- Carries a water tank on a steel shelf and keeps it from rattling; three pads share one tank.
- The tank's floor stands 4 above the shelf when its top touches the frame above.
- A full tank weighs about 165 N and must stay up against that frame.
- Flat floor of the smaller tank: 336 × 170.
- The outer pads have a strip 18 wide between an opening in the shelf and the tank's rounded edge. Under the larger tank a drain flange, 42 across and 3 thick, reaches 3 past the opening's edge and leaves 15.
- Pads must stay in place on the shelf while the tank is lowered in.
- Spilt water and detergent may reach them.
- Two tanks in each machine, so 12,000 a year.

The pad is a spring that also takes up the tank's tolerance, so foam is the natural material. It is die cut from sheet with an adhesive back, which holds it on the shelf during assembly.

Free thickness is 6 for a gap of 4: a third is squeezed out. Tank and frame can therefore vary by a millimetre or so and the pad still presses.

At 14 × 160 it fits the 18 mm strip and the shorter floor, with 4 to spare across the strip and 5 at each end. Beside the drain flange only 1 is to spare, so that pad is placed with a template. Three pads have 6,720 mm², so a full tank asks 165 / 6,720 = 25 kPa. The foam's grade must press at least that hard in the widest gap too: at 5 it is squeezed by only a sixth. Otherwise the tank sinks away from the frame and rattles. It should have closed cells, to keep water out.

Corners are rounded to R 3, so that they don't peel.

CAD program (FreeCAD, mm):

```python
"""Foam pad."""

import FreeCAD as App
import Part
from FreeCAD import Vector

PAD = (14, 160, 6)

pad = Part.makeBox(*PAD, Vector(-PAD[0] / 2, -PAD[1] / 2, 0))
corners = [e for e in pad.Edges if abs(e.CenterOfMass.z - PAD[2] / 2) < 1e-6]
pad = pad.makeFillet(3, corners)

result = pad
Part.show(result)
```
